The last gear in a robot's drive gearbox sits on a 12.7 mm hexagon shaft.

- It meshes with a 19-tooth pinion, module 1.25, 20 degrees, no profile shift, on a shaft 40 mm away.
- Along the shaft, measured from the rail's face: a bearing's inner ring, 19 mm across, ends at 1.6 mm, and its fixed flange, 31 mm across, ends level with it. A retaining clip starts at 15 mm. The pinion's teeth run from 2.5 to 17.5 mm.
- The housing leaves a radius of 31.5 mm.
- Torque: 18 N m at most before losses, reversing, at 628 rpm, in grease.
- It must slide onto the shaft by hand.
- Yearly need: two.

The centre distance fixes the teeth: 2 x 40 / 1.25 - 19 = 45. The tip diameter is 58.75 mm, which leaves 2.1 mm to the housing.

The tooth force is 18 N m / 28.1 mm = 640 N. On a 12 mm face that bends the teeth with about 107 MPa, modest for 16MnCr5. Case hardening is there for wear under constant reversing. The blank is turned, broached and hobbed before it is hardened.

The teeth lie from 3 to 15 mm, inside the pinion's width, so the whole face works. An 18 mm hub, 1.1 mm long, touches only the bearing's inner ring and keeps the teeth at least 1.1 mm off the fixed flange. That leaves 0.3 mm of end play.

The hexagon bore is 12.9 mm across flats, 0.2 mm over the shaft, to allow for movement in hardening. Its corners have 0.5 mm radii, because sharp ones can crack in the quench.

The model, in build123d:

```python
"""Output gear. z = 0 is its face at the clip, 15 mm from the rail's face, and z points toward the rail."""

import math
from build123d import *

INCH_HEX = 12.7                         # the shaft, a 1/2 inch hexagon
FLOAT = 0.3
MOTOR_SHAFT = 8
MOTOR_BORE = MOTOR_SHAFT + 0.03
KEY = 2
KEYWAY = 5
MODULE, PRESSURE, BACKLASH = 1.25, 20, 0.1
GEAR_PLAY, GEAR_CORNER = 0.2, 0.5       # room for what hardening moves, and no sharp corner to crack in the quench
OUTPUT_GEAR = dict(teeth=45, shift=0, width=12, hub_d=18, hub=1.4 - FLOAT, hex_af=INCH_HEX)
BOTTOM = (Align.CENTER, Align.CENTER, Align.MIN)
CUT = Mode.SUBTRACT


def polar(r, degrees, at=(0, 0)):
    return at[0] + r * math.cos(math.radians(degrees)), at[1] + r * math.sin(math.radians(degrees))


def rounded_outline(corners):
    """A face through corners (x, y, radius)."""
    with BuildSketch(mode=Mode.PRIVATE) as outline:
        with BuildLine():
            Polyline([c[:2] for c in corners], close=True)
        make_face()
        for x, y, r in corners:
            if r:
                fillet(outline.vertices().sort_by_distance((x, y, 0))[0], r)
    return outline.sketch


def over_corners(af):
    """The radius over a hexagon's corners."""
    return af / math.sqrt(3)


def tooth_outline(teeth, shift=0, module=MODULE, z=0):
    """Involute teeth, the first one on +x."""
    pitch, pressure = module * teeth / 2, math.radians(PRESSURE)
    tip, root = pitch + module * (1 + shift), pitch - module * (1.25 - shift)

    def half(r):
        a = math.acos(min(1, pitch * math.cos(pressure) / r))
        return math.degrees((math.pi / 2 + 2 * shift * math.tan(pressure) - BACKLASH / module) / teeth + math.tan(pressure) - pressure - math.tan(a) + a)

    foot, step = root + 0.35 * module, 360 / teeth
    flank = (foot, (foot + tip) / 2, tip)
    with BuildSketch(Plane.XY.offset(z), mode=Mode.PRIVATE) as outline:
        with BuildLine():
            for k in range(teeth):
                a = k * step
                ThreePointArc([polar(r, a - half(r)) for r in flank])
                ThreePointArc([polar(tip, a + s * half(tip)) for s in (-1, 0, 1)])
                ThreePointArc([polar(r, a + half(r)) for r in flank[::-1]])
                ThreePointArc(polar(foot, a + half(foot)), polar(root, a + step / 2), polar(foot, a + step - half(foot)))
        make_face()
    return outline.sketch


def gear(teeth, shift, width, hub_d, hub, hex_af):
    """Teeth from z = 0, the hub above them; bored for a hexagon shaft, or else keyed."""
    with BuildPart(mode=Mode.PRIVATE) as wheel:
        extrude(tooth_outline(teeth, shift), width)
        Cylinder(hub_d / 2, width + hub, align=BOTTOM)
        if not hex_af:
            Cylinder(MOTOR_BORE / 2, width + hub, align=BOTTOM, mode=CUT)
            Box(KEYWAY, KEY, width + hub, align=(Align.MIN, Align.CENTER, Align.MIN), mode=CUT)
        else:
            corners = [(*polar(over_corners(hex_af + GEAR_PLAY), a), GEAR_CORNER) for a in range(0, 360, 60)]
            extrude(rounded_outline(corners), width + hub, dir=(0, 0, 1), mode=CUT)
    return wheel.part


result = gear(**OUTPUT_GEAR)
```
